- Closes the underside of a robot arm's hollow foot and carries a small cable bracket inside it.
- Datum: centre of the plate, seen from above.
- Foot: recess Ø142.4, 2.8 mm deep, round an opening of Ø122. Four M3 threads on Ø132, first at 45°.
- Bracket: two M3 standoffs, 5.5 mm across flats, stand on the plate at (19, 26) and (-19, -14). They are screwed on from below, and one is an earth stud.
- The foot stands on a flat metal plate, so nothing may come below the recess.
- Load: only the hand that pushes plugs in above it.
- 500 a year; sealant goes round the edge.

With no real load, the screw heads decide the thickness. A countersunk M3 head needs a cone 1.7 mm deep, more than a 1.5 mm sheet has. At 2.5 mm the cone leaves 0.8 mm of straight hole, and the plate stays 0.3 mm inside the 2.8 mm recess.

All six holes are countersunk from below, so no head touches the plate under the foot. The Ø142 disc overlaps the Ø122 opening by 10 mm all round, which gives the screws and the sealant a seat.

5052-H32 sheet is cut by laser, and the countersinks follow in a jig. The aluminium stays bare, since one standoff is an earth stud and paint would insulate it.

CAD program (build123d, mm):

```python
"""Base floor."""

import math
from build123d import *

FLOOR_D = 142
FLOOR_T = 2.5
FLOOR_PCD = 132
BASE_POSTS = ((19, 26), (-19, -14))
THREADS = {2.5: (0.45, 2.9, 4.5), 3: (0.5, 3.4, 5.5), 4: (0.7, 4.5, 7), 5: (0.8, 5.5, 8.5), 6: (1, 6.6, 10), 8: (1.25, 9, 13)}
UP = (Align.CENTER, Align.CENTER, Align.MIN)
FLIP = Rot(180, 0, 0)


def at_angle(radius, angle, third=0.0, plane="xy"):
    u, v = radius * math.cos(math.radians(angle)), radius * math.sin(math.radians(angle))
    return Vector(u, v, third) if plane == "xy" else Vector(u, third, v)


def spaced(count, start=0.0):
    return [start + 360 * k / count for k in range(count)]


def around(radius, angles, z=0.0):
    return [Pos(at_angle(radius, a, z)) for a in angles]


def sink(thread):
    """Countersink for an ISO 10642 head."""
    return round(2.24 * thread + 0.06, 1)


def countersink(places, thread, depth):
    proud = 0.1  # the cutter's cone goes on over the face
    with Locations(*[p * Pos(0, 0, proud) * Rot(0, 0, 35) for p in places]):
        CounterSinkHole(THREADS[thread][1] / 2, sink(thread) / 2 + proud, depth + proud, counter_sink_angle=90)


def floor_screw_places(z):
    return [p * FLIP for p in around(FLOOR_PCD / 2, spaced(4, 45), z)]


def base_post_places(z):
    return [Pos(x, y, z) * FLIP for x, y in BASE_POSTS]


with BuildPart() as floor:
    Cylinder(FLOOR_D / 2, FLOOR_T, align=UP)
    countersink(floor_screw_places(0) + base_post_places(0), 3, FLOOR_T)

result = floor.part
```
